Please design the 50-tooth wheel that turns a robot's tool shaft. It takes a 5GT belt, 20 wide, centred 3.75 above the nut it drives. The nut's upper end is z = 0: 43.5 across, six M4 threads 8 deep on a 34 circle, with a 20 mm shaft through it. Belt pull reaches 400 N, in both directions.

Space is tight. Below, fixed screw heads reach up to z −8, at radii 28 to 36. Above, a second pulley begins at z 16, and its own screw heads, on the same 34 circle, hang down to z 12 and turn independently. Fixed walls stand 43 to each side of the axis. A separate guide keeps the belt from wandering. Build rate: 500 robots a year, one wheel each.

Fifty teeth at 5 mm pitch give a tip diameter of 78.4. The belt's back then runs 2.1 mm from the side walls, which leaves little room for flanges, and the belt is guided elsewhere.

The wheel is turned from 6061-T6, which keeps the turning mass low, and its grooves are milled. The face is 21.5 wide for the 20 mm belt, from z −7 to 14.5. That clears the screw heads below by 1 mm and the pulley above by 1.5 mm.

A 6 mm web lies on the nut, centred by a 2 mm deep pilot on its 43.5 diameter. Above the web the wheel is hollowed to 66. Its own M4 heads reach z 10 there, 2 mm below the heads that hang in from above. The hollow leaves 4.2 mm of rim under the tooth roots.

CAD program (CadQuery, mm):

```python
"""Spline pulley."""

import math
import cadquery as cq

CLEAR = 4.5  # M4, ISO 273 medium
FIT = 0.04
EDGE = 0.3

SHAFT_D = 20
NUT_D = 43.5
NUT_PCD = 34
NUT_PILOT = 2
SPLINE_FACE = 34
SEAT = 6
HOLLOW = 66

TOOTH_PITCH, TOOTH_LAND, TOOTH_ROOT, TOOTH_DEPTH, TOOTH_TIP = 5, 0.57, 1.45, 2, 0.5
GROOVE_FLANK, BELT_PLAY = 8, 1.5
# good for 560 N; the motor that turns the tool shaft pulls 377 at its peak, its brake 400
BELT_WIDTH, BELT_Z = 20, 37.75
TEETH = 50


def pitch_radius(count):
    return TOOTH_PITCH * count / (2 * math.pi)


def tip_radius(count):
    return round(pitch_radius(count) - TOOTH_LAND, 2)


LOW = BELT_Z - (BELT_WIDTH + BELT_PLAY) / 2 - SPLINE_FACE
HIGH = BELT_Z + (BELT_WIDTH + BELT_PLAY) / 2 - SPLINE_FACE


def groove(count, low, high):
    """The cutter of one groove that lies along +x."""
    rim, flank = tip_radius(count), math.radians(GROOVE_FLANK)
    along = cq.Vector(math.cos(flank), math.sin(flank))
    across = cq.Vector(-math.sin(flank), math.cos(flank))

    # the centres of its root and its tip, and where root, flank and tip end
    root = cq.Vector(rim - TOOTH_DEPTH + TOOTH_ROOT, 0)
    start = root + across * (TOOTH_ROOT + TOOTH_TIP)
    run = start.dot(along)
    tip = start + along * (math.sqrt(run**2 - start.dot(start) + (rim - TOOTH_TIP) ** 2) - run)
    foot = root + across * TOOTH_ROOT
    head = tip - across * TOOTH_TIP
    edge = tip.normalized() * rim
    crest = tip + ((head + edge) * 0.5 - tip).normalized() * TOOTH_TIP

    return (
        cq.Workplane("XY", origin=(0, 0, low))
        .moveTo(foot.x, -foot.y)
        .threePointArc((root.x - TOOTH_ROOT, 0), (foot.x, foot.y))
        .lineTo(head.x, head.y)
        .threePointArc((crest.x, crest.y), (edge.x, edge.y))
        .lineTo(edge.x + 1, edge.y)
        .lineTo(edge.x + 1, -edge.y)
        .lineTo(edge.x, -edge.y)
        .threePointArc((crest.x, -crest.y), (head.x, -head.y))
        .close()
        .extrude(high - low)
    )


# Piloted on the nut's end, which is z = 0, and screwed to it through a web as thick as SEAT.
rim = tip_radius(TEETH)
hollow = HOLLOW / 2
pilot = (NUT_D + FIT) / 2
bore = (SHAFT_D + 2) / 2

outside = [(rim - EDGE, LOW), (rim, LOW + EDGE), (rim, HIGH - EDGE), (rim - EDGE, HIGH)]
inside = [
    (hollow + EDGE, LOW),
    (hollow, LOW + EDGE),
    (hollow, -NUT_PILOT),
    (pilot + EDGE, -NUT_PILOT),
    (pilot, -NUT_PILOT + EDGE),
    (pilot, 0),
    (bore + EDGE, 0),
    (bore, EDGE),
    (bore, SEAT - EDGE),
    (bore + EDGE, SEAT),
    (hollow, SEAT),
    (hollow, HIGH - EDGE),
    (hollow + EDGE, HIGH),
]

pulley = cq.Workplane("XZ").polyline(outside + inside[::-1]).close().revolve(360, (0, 0, 0), (0, 1, 0))

holes = (
    cq.Workplane("XY", origin=(0, 0, -1))
    .polarArray(NUT_PCD / 2, 0, 360, 6)
    .circle(CLEAR / 2)
    .extrude(SEAT + 2)
)

cutter = groove(TEETH, LOW, HIGH).val()
grooves = cq.Workplane("XY").polarArray(0, 90, 360, TEETH).eachpoint(lambda loc: cutter.moved(loc))

result = pulley.cut(holes).cut(grooves)
```
